All the power, air and earth lines of a robot arm enter through this part, which closes a window in the back of its base and must lie flush there, because that face can be bolted to a post. Measured from the window's middle, the window is 85 x 175 mm inside a recess of 110 x 203 mm with 18.5 mm corners, 4 mm deep, with M4 threads at (±33, ±93) and (±47, 0). It holds four motor sockets with 26 mm bodies, 30 mm seals and 33 mm square rear flanges (four M3 on a 27 mm square), five M12 x 1 bulkhead fittings with 18 mm nuts and one M6 earth stud, takes the push and pull of plugging by hand, and is needed 500 times a year.

Flushness settles the thickness: 4 mm sheet fills the 4 mm recess, and countersunk M4 screws keep the fixing below the face. Only the plate and these screws are flush, though: the sockets stand 25 mm out of the face, and further with their plugs in, so the base cannot be bolted to a plain post with this plate in it. The post's designer is therefore asked for an opening of 115 x 208 mm with 21 mm corners, centred on the window and open at the back for the plugs and lines. The wired plate then also comes off through it, with 3 mm to spare all round. The axes of the base's wall bolts, at x = ±75, lie 17.5 mm outside its edge. The plate is 109 x 202 mm with 18 mm corners, which leaves 0.5 mm all round.

It is 5052-H32, cut by laser with all its holes and then countersunk. Bare aluminium also gives the earth stud a conducting seat.

The sockets take most of the room. They stand in one column at x = -25, at a pitch of 36.5 mm, so their 33 mm flanges are 3.5 mm apart. The outermost flange edges then come within 1 mm of the window's side and lower edge, so they still pass through it when the wired plate comes off. Four air fittings share a second column at x = 30, at a pitch of 37 mm. The fifth fitting and the earth stud use the space above the sockets.

The part in build123d (millimetres):

```python
"""Connector plate."""

from build123d import *

DOWN = (Align.CENTER, Align.CENTER, Align.MAX)


def both(points):
    """Each point and its mirror image across the first axis."""
    return [(u, side * v) for u, v in points for side in (1, -1)]


CLEAR = {3: 3.4, 4: 4.5, 5: 5.5, 6: 6.6, 8: 9, 10: 11, 12: 13.5}
SINK_D = 9.2  # countersink for ISO 10642 M4
PLATE_W = 109
PLATE_H = 202
PLATE_R = 18
PLATE_T = 4
PLATE_SCREWS = both([(-33, 93), (33, 93)]) + [(-47, 0), (47, 0)]
SOCKETS = [(-25, -70 + 36.5 * k) for k in range(4)]
SOCKET_HOLE, SOCKET_SCREWS = 30, both([(-13.5, 13.5), (13.5, 13.5)])
AIR_PORTS = [(30, -51.5 + 37 * k) for k in range(4)]
PURGE_PORT = (-27, 72)
PORT_HOLE = 12.5
EARTH_AT = (8, 69)


def drill(d, depth, places):
    with Locations(*places):
        Cylinder(d / 2, depth, align=DOWN, mode=Mode.SUBTRACT)


with BuildPart() as plate:
    with BuildSketch():
        RectangleRounded(PLATE_W, PLATE_H, PLATE_R)
    extrude(amount=-PLATE_T)
    drill(SOCKET_HOLE, PLATE_T, SOCKETS)
    drill(CLEAR[3], PLATE_T, [(x + u, y + v) for x, y in SOCKETS for u, v in SOCKET_SCREWS])
    drill(PORT_HOLE, PLATE_T, [*AIR_PORTS, PURGE_PORT])
    drill(CLEAR[6], PLATE_T, [EARTH_AT])
    with Locations(*PLATE_SCREWS):
        CounterSinkHole(CLEAR[4] / 2, SINK_D / 2, PLATE_T, 90)

result = plate.part
```
